Springs press this moving plate against a brake's friction disc, and a ring magnet pulls it back. It slides 0.2 mm along the shaft. Angles are about the shaft's axis.

- Magnet: inner pole 33 to 47 mm across, outer pole from 72 mm outward; about 1.2 T in the inner pole.
- Springs: six at radius 41 mm, every 60° from 0°, 62 N each.
- Friction disc: 73 mm across, running on clean steel; 4.3 N m of drag.
- Three fixed spacers, 8 mm across, at radius 41 mm and 90°, 210° and 330°. They guide the plate and stop it from turning.
- Three M4 screws pass at the same radius at 30°, 150° and 270°; two leads pass at 75°, outside radius 41 mm.
- Shaft collar 31.5 mm; surrounding bore 94.7 mm.
- Plate and disc share 9.0 mm between them; the disc takes 4.5 mm.
- 6,000 a year.

The plate is part of the magnet's circuit, so it is soft DC01 steel and needs enough section for the flux. On the 47 mm circle, 4.5 mm of thickness gives 664 mm², against 880 mm² in the inner pole. So 1.2 T there becomes about 1.6 T in the plate, which this steel still carries.

The outline is flat and is blanked in one die: 92 mm across, with a 33 mm bore that clears the collar by 0.75 mm. All openings but the bore are notches to the rim. The three for the spacers are 8.2 mm wide, so the plate slides with 0.1 mm a side and hands them its drag, 4.3 N m / 41 mm / 3 = 35 N each. They end at radius 36.9 mm, just outside the disc.

The blank is plated against rust. Both faces are then ground bare, because the disc needs clean steel and the thickness, held to ±0.01 mm, sets the brake's gap.

The model, in build123d:

```python
"""Armature."""

from math import cos, radians, sin
from build123d import *

tie_r = 41
tie_angle = 30
brake_angle = 90
brake_d = 93
brake_bore = 33
exit_angle = 75
exit_w = 5
exit_r = 41.5
armature_t = 4.5
spacer_d = 8
spacer_play = 0.2


def polar(r, angle):
    return r * cos(radians(angle)), r * sin(radians(angle))


def lobes(plane, r, angles, d, to_r):
    """Slots of width d, with the centres of their round ends at radii r and to_r."""
    with BuildSketch(plane) as sketch:
        for angle in angles:
            with Locations(polar((r + to_r) / 2, angle)):
                SlotCenterToCenter(abs(to_r - r), d, rotation=angle)
    return sketch.sketch


def every(count, start=0):
    return [start + k * 360 / count for k in range(count)]


rim_r = brake_d / 2 - 0.5


def armature_sheet():
    with BuildSketch() as sheet:
        Circle(rim_r)
        add(lobes(Plane.XY, tie_r, every(3, brake_angle), spacer_d + spacer_play, brake_d / 2), mode=Mode.SUBTRACT)
        add(lobes(Plane.XY, tie_r, every(3, tie_angle), exit_w + 0.5, brake_d / 2), mode=Mode.SUBTRACT)
        add(lobes(Plane.XY, exit_r + 1.5, [exit_angle], exit_w, brake_d / 2), mode=Mode.SUBTRACT)
        Circle(brake_bore / 2, mode=Mode.SUBTRACT)
    return sheet.sketch


with BuildPart() as armature:
    extrude(armature_sheet(), armature_t)

result = armature.part
```
